- Shaft of a six-pole servo motor, which also carries the flux between its magnets. Datum: mounting face and axis, rearward positive.
- Driven part: 9 mm bore from −20 to 0 mm, key 3 × 3 × 13 mm, M3 end thread.
- Optional seal on a 12 mm journal, behind 0 mm.
- Front bearing: 12 mm bore, 10.5 to 20.5 mm, held both ways.
- Magnets: six round the shaft, in two rows, from 38 to 108 mm. Each has a flat foot 8.6 mm wide, 8.43 mm from the axis.
- Two brass balance rings, bore 16.5 mm, 3.5 mm thick, against the magnets' ends.
- Rear bearing: 8 mm bore, 138.4 to 145.4 mm.
- Encoder: 1:10 taper, 7.6 mm at 160.25 mm, 10 mm long, drawn on by an M3 screw.
- Loads: 245 N radial at −10 mm, 2.69 N m, 8,000 rpm.
- 20,000 a year.

Steel serves both the load and the flux, so one bar of heat-treated 42CrMo4 does both jobs. It is turned, milled, and ground on its journals between centres.

The magnet length keeps the bar's 20 mm. Six flats, 8.7 mm wide and 8.4 mm from the axis, seat the magnets with 0.03 mm for glue. The ribs left between them, about 0.9 mm wide at the root, set the spacing.

Diameters step down both ways from there, so each ring and bearing can be pressed on from its own end. A 16.2 mm collar stops the front bearing, and a groove for a retaining ring holds its other side.

The weakest section is the relief at 0 mm, 8.6 mm across: 2,450 N mm / 62 mm³ = 39 MPa of bending and 22 MPa of torsion, about 54 MPa together before notch effects, low for this steel. The key presses on the keyway's flank with about 45 MPa at peak torque.

Both ends have centre holes with M3 threads, which serve the grinding and the screws.

The part in CadQuery (millimetres):

```python
"""Shaft."""

from math import radians, tan
import cadquery as cq

LEAD_IN, BREAK = 0.5, 0.2
RELIEF_L, RELIEF_DEPTH = 2, 0.2  # undercut DIN 509 E at each fitted shoulder
M3 = 3
M3_TAP_DRILL = 2.5
DRILL_POINT = 140
FLANGE_T = 9
FRONT_BEARING = (12, 32, 10, 18.4)  # 6201: bore, outside, width, inner ring
FRONT_BEARING_Z = 10.5
FRONT_BEARING_END = FRONT_BEARING_Z + FRONT_BEARING[2]
HOUSING_Z, HOUSING_L = FLANGE_T, 155
SHEETS = 200
SHEET_T = 0.35
STACK_Z, STACK_L = 38, SHEETS * SHEET_T
STACK_END = STACK_Z + STACK_L
POLES = 6
CORE_D = 20
SEAT_R = 8.4
MAGNET_W = 8.6
MAGNET_PLAY = 0.1
POLE_ANGLES = range(90, 450, 360 // POLES)
BALANCE_BORE = 16.5
BALANCE_T = 3.5
ROTOR_PRESS = 0.05  # H7/v6: the brass grows more than the shaft, and stays tight on a hot rotor
SHIELD_Z = HOUSING_Z + HOUSING_L
REAR_BEARING = (8, 22, 7, 12.5)  # 608
WEB_Z = -14
WEB_T = 3
SEAT_Z = WEB_Z - WEB_T
SPRING_GAP = 1.6
REAR_BEARING_Z = SHIELD_Z + SEAT_Z - SPRING_GAP - REAR_BEARING[2]
POST_Z = -5
SHAFT_END_D, SHAFT_END_L = 9, 20
END_THREAD, END_DRILL, CENTRE_D, CENTRE_RELIEF = 10, 12, 5.3, (3.2, 2.6)  # centre holes DIN 332-D M3, with 60 degree seats
KEY = 3
KEYWAY_L = 14
KEYWAY_DEPTH = 1.8
KEYWAY_W = 2.98
SHAFT_RING_GROOVE = (11.5, 1.1)
BEARING_PRESS = 0.007  # k5
COLLAR_D, REAR_NECK_D, STUB_D = 16.2, 11, 7.8
TAPER_D, TAPER_L, TAPER = 7.6, 10, 0.1  # 1:10
SPRING_PLATE_Z, SPRING_PLATE_T = SHIELD_Z + POST_Z, 0.25
ENCODER_FOOT = 1
ENCODER_Z = SPRING_PLATE_Z + SPRING_PLATE_T + ENCODER_FOOT
TAPER_Z = ENCODER_Z
SHAFT_REAR = TAPER_Z + TAPER_L


def slope(angle):
    return tan(radians(angle))


def turned(*points):
    """A round piece about Z, from the (diameter, z) corners of its half section."""
    half = cq.Workplane("XZ").polyline([(d / 2, z) for d, z in points]).close()
    return half.revolve(360, (0, 0, 0), (0, 1, 0))


def band(inside, outside, z0, z1):
    """A plain ring."""
    return turned((inside, z0), (outside, z0), (outside, z1), (inside, z1))


def tapped_hole(d, drill, thread, depth):
    """A blind tapped hole down from z = 0, with its chamfer and the drill's point."""
    point = drill / 2 / slope(DRILL_POINT / 2)
    return turned((0, 0), (d + 0.4, 0), (d, -0.2), (d, -thread), (drill, -thread), (drill, -depth), (0, -depth - point))


def undercut(d, shoulder, way, length=RELIEF_L):
    """Corners of the relief where a seat of diameter d, running along way, meets its shoulder."""
    floor = d - 2 * RELIEF_DEPTH
    return [(d, shoulder - way * length), (floor, shoulder - way * (length - RELIEF_DEPTH / slope(15))), (floor, shoulder)]


ROTOR_FROM, ROTOR_TO = STACK_Z - BALANCE_T, STACK_END + BALANCE_T
FRONT_JOURNAL_D, REAR_JOURNAL_D, RING_SEAT_D = FRONT_BEARING[0] + BEARING_PRESS, REAR_BEARING[0] + BEARING_PRESS, BALANCE_BORE + ROTOR_PRESS
REAR_JOURNAL_END = REAR_BEARING_Z + REAR_BEARING[2] + LEAD_IN
TAPER_TIP_D = TAPER_D - TAPER * TAPER_L
TAPER_START = TAPER_Z - (STUB_D - TAPER_D) / TAPER
SHAFT_FRONT = [(SHAFT_END_D - 2 * LEAD_IN, -SHAFT_END_L), (SHAFT_END_D, LEAD_IN - SHAFT_END_L), *undercut(SHAFT_END_D, 0, 1),
               (FRONT_JOURNAL_D - 2 * LEAD_IN, 0), (FRONT_JOURNAL_D, 2 * LEAD_IN), *undercut(FRONT_JOURNAL_D, FRONT_BEARING_END, 1),
               (COLLAR_D - 2 * BREAK, FRONT_BEARING_END), (COLLAR_D, FRONT_BEARING_END + BREAK), (COLLAR_D, ROTOR_FROM - 3 * LEAD_IN),
               (RING_SEAT_D, ROTOR_FROM - LEAD_IN), *undercut(RING_SEAT_D, STACK_Z, 1, RELIEF_L / 2), (CORE_D - 2 * BREAK, STACK_Z), (CORE_D, STACK_Z + BREAK)]
SHAFT_BACK = [(CORE_D, STACK_END - BREAK), (CORE_D - 2 * BREAK, STACK_END), *undercut(RING_SEAT_D, STACK_END, -1, RELIEF_L / 2)[::-1],
              (RING_SEAT_D, ROTOR_TO + LEAD_IN), (REAR_NECK_D, ROTOR_TO + 5), (REAR_NECK_D, REAR_BEARING_Z - BREAK), (REAR_NECK_D - 2 * BREAK, REAR_BEARING_Z),
              *undercut(REAR_JOURNAL_D, REAR_BEARING_Z, -1)[::-1], (REAR_JOURNAL_D, REAR_JOURNAL_END), (STUB_D, REAR_JOURNAL_END + LEAD_IN),
              (STUB_D, TAPER_START), (TAPER_TIP_D, SHAFT_REAR)]
MAGNET_SEAT_W = MAGNET_W + MAGNET_PLAY


def centre_hole():
    """DIN 332-D: a 60 degree seat and a relief ahead of the thread, down from z = 0."""
    relief, deep = CENTRE_RELIEF
    seat = turned((0, 0), (CENTRE_D, 0), (relief, (relief - CENTRE_D) / 2 / slope(30)), (relief, -deep), (0, -deep - relief / 2 / slope(DRILL_POINT / 2)))
    return tapped_hole(M3, M3_TAP_DRILL, END_THREAD, END_DRILL).union(seat)


end_hole = centre_hole()
shaft = turned((0, -SHAFT_END_L), *SHAFT_FRONT, *SHAFT_BACK, (0, SHAFT_REAR))

# A seat for each pole, with ribs between them that space the magnets
seats = (
    cq.Workplane("XY", origin=(0, 0, STACK_Z))
    .polarArray(SEAT_R, POLE_ANGLES[0], 360, POLES)
    .rect(CORE_D / 2, MAGNET_SEAT_W, centered=(False, True))
    .extrude(STACK_L)
)
shaft = shaft.cut(seats)
shaft = shaft.cut(band(SHAFT_RING_GROOVE[0], COLLAR_D, FRONT_BEARING_Z - SHAFT_RING_GROOVE[1], FRONT_BEARING_Z))
shaft = shaft.cut(end_hole.rotate((0, 0, 0), (0, 1, 0), 180).translate((0, 0, -SHAFT_END_L)))
shaft = shaft.cut(end_hole.translate((0, 0, SHAFT_REAR)))

# Keyway, open to the shaft's end
keyway = (
    cq.Workplane("XZ", origin=(0, KEYWAY_DEPTH - SHAFT_END_D / 2, -SHAFT_END_L))
    .slot2D(2 * KEYWAY_L + KEYWAY_W, KEYWAY_W, 90)
    .extrude(KEY)
)
result = shaft.cut(keyway)
```
